- Closes the rear of a shallow drawer in a portable painter's box.
- The box is carried with its drawer fronts up, so the contents, 1 kg, then rest on this part. Allow 30 N for jolts.
- Sides: 7 mm thick, 35 mm high, outer faces 249 mm apart, ends square.
- Bottom panel: 3 mm thick, underside 4 mm above the drawer's lower edge. It reaches 2.8 mm past this part's inner face.
- Case opening: 250 mm wide, 36 mm high. The case's rear wall lies 5 mm behind the ends of the sides.
- Air between 35 and 70% humidity.
- Volume: 40,000 a year.

The contents push this piece off the ends of the sides, so it should offer the glue more than a flat butt joint. A strip of maple, 249 x 35 x 7 mm, gets a rebate 7 mm wide and 4 mm deep at each end. It laps over the end of each side and also bears against its inner face. That gives about (7 + 4) x 35 = 385 mm² of glue a corner, and 30 N over two corners is only 0.04 MPa.

The 3 mm lips left behind the sides are thick enough to rout without breaking out, and they keep the drawer 2 mm clear of the case's rear wall.

The groove for the bottom is 3.2 mm wide and 3 mm deep. It is shallower than the rebates, so it can run straight through from end to end and still not show outside. Rebates and groove are all cut from the inner face, in one clamping on the router.

The model, in CadQuery:

```python
"""Drawer back."""

import cadquery as cq

WIDTH = 270
WALL = 10
PLAY = 0.5
GROOVE_W = 3.2
DRAWER_W, DRAWER_H, DRAWER_T = WIDTH - 2 * (WALL + PLAY), 35, 7
BACK_REBATE = 4
DRAWER_GROOVE_AT, DRAWER_GROOVE_DEEP = 4, 3
SIDE_X = (DRAWER_W - DRAWER_T) / 2
ON_EDGE = (True, False, False)


def cut_grooves(body, length, levels, face, depth):
    grooves = (
        cq.Workplane("XY", origin=(0, 0, face - depth))
        .pushPoints([(0, y) for y in levels])
        .box(length, GROOVE_W, depth, centered=ON_EDGE)
    )
    return body.cut(grooves)


# rebated over the sides
back = cq.Workplane("XY").box(DRAWER_W, DRAWER_H, DRAWER_T, centered=ON_EDGE)
rebates = (
    cq.Workplane("XY", origin=(0, 0, DRAWER_T - BACK_REBATE))
    .pushPoints([(x, 0) for x in (SIDE_X, -SIDE_X)])
    .box(DRAWER_T, DRAWER_H, BACK_REBATE, centered=ON_EDGE)
)
back = back.cut(rebates)
back = cut_grooves(back, DRAWER_W, [DRAWER_GROOVE_AT], DRAWER_T, DRAWER_GROOVE_DEEP)

result = back
```
